Under the rear of a rover's electronics tray lies a cold bay. We want an insulating floor there, which a technician can lift out to reach the drives without tearing anything.

Zero is the rover's centre; x across, y to the rear.
- It rests on two rails, 25.4 mm wide, centred at x ±159.3.
- Neighbouring insulation starts at x ±180. Ahead, another panel ends at y 163; behind, a beam starts at y 449.3.
- Two rubber mounts, 30 mm across, stand on the rails at y 310.
- Cables rise through 42 mm openings at x ±50, y 325.
- The tray's underside is 36 mm above the rails, with nuts and lips 2 mm deep.

The warm side stays some 18 K above the bay, which may be at -40 °C. One a year.

Since it must lift out, no glue or fastener holds this panel down: it is loose closed-cell foam, which doesn't soak up meltwater. The tray lies over it and the cables run through it, so the cables are unplugged at the tray and the tray comes off first; the panel then lifts over their loose ends. It measures 358 x 284.3 mm and keeps 1 mm of play to each neighbour, so that it drops in without force and leaves little gap.

At 20 mm it fits under the tray with 14 mm to spare below nuts and lips. Taking 0.035 W/m·K for the foam, it loses about 0.17 W/K, or 3 W at 18 K.

Two notches, 36 mm long, reach in from the sides round the rubber mounts with 3 mm of room. The neighbours, 1 mm away, stop the panel from sliding before the notches touch, so it needs no glue or clips. Two 42 mm holes line up with the cable openings.

It is cut flat by laser from sheet; a mould for one piece would make no sense.

The part in build123d (millimetres):

```python
"""Rear deck foam."""

from math import copysign
from build123d import *

SKIN = 1.21
DRIVE_T = 4.76
TUBE = 25.4
FOAM_T = 20
KEEL = 178
JUNCTION_HOLE = 24
DRIVE_FACE = -SKIN - DRIVE_T
RIB_Y = 462
RAIL_X = KEEL + DRIVE_FACE - TUBE / 2
GROMMET_BORE = 42
BAY = (362, 330)
MOUNT_D = 30
ELECTRONICS_MOUNTS, PAYLOAD_MOUNTS = (-420, -200, 310), (-120, 120)
MOUNT_YS = ELECTRONICS_MOUNTS + PAYLOAD_MOUNTS
FRONT_WAY, POWER_WAY, SIGNAL_WAY = WAYS = (0, -262), (50, 325), (-50, 325)
DECK_FOAM_W = 358
FOAM_PLAY = 1
MOUNTS = [(s * RAIL_X, y) for y in MOUNT_YS for s in (-1, 1)]


def discs(places, d, plane=Plane.XY):
    with BuildSketch(plane) as sketch:
        with Locations(*places):
            Circle(d / 2)
    return sketch.sketch


def pierce(places, d, plane=Plane.XY, reach=10):
    """Through holes in the sheet that lies at the plane."""
    extrude(discs(places, d, plane), amount=reach, both=True, mode=Mode.SUBTRACT)


def block(w, l, z0, z1, places=((0, 0),), r=0, mode=Mode.ADD):
    with BuildSketch(Plane.XY.offset(z0)) as sketch:
        with Locations(*places):
            RectangleRounded(w, l, r) if r else Rectangle(w, l)
    extrude(sketch.sketch, amount=z1 - z0, mode=mode)


def foam(w, l, holes=(), d=JUNCTION_HOLE, at=(0, 0), notches=()):
    """Closed-cell lining; notches are (width, length, places)"""
    with BuildPart() as part:
        block(w, l, 0, FOAM_T, [at])
        if holes:
            pierce(holes, d, reach=FOAM_T)
        for notch_w, notch_l, places in notches:
            block(notch_w, notch_l, 0, FOAM_T, places, mode=Mode.SUBTRACT)
    return part.part


OVER_TUBE = TUBE + 2 * FOAM_PLAY


def deck_foam(y0, y1, *notches):
    """Lies loose on the upper rails, with notches that clear the mounts."""
    between = lambda places: [(x, y) for x, y in places if y0 < y < y1]
    mounts = [(copysign(DECK_FOAM_W / 2, x), y) for x, y in between(MOUNTS)]
    room = MOUNT_D + 6
    return foam(DECK_FOAM_W, y1 - y0, between(WAYS), GROMMET_BORE, (0, (y0 + y1) / 2), [(DECK_FOAM_W - 2 * RAIL_X + room, room, mounts), *notches])


DECK_FOAM_Y = (BAY[1] / 2 - FOAM_PLAY, RIB_Y - OVER_TUBE / 2)

result = deck_foam(*DECK_FOAM_Y)
```
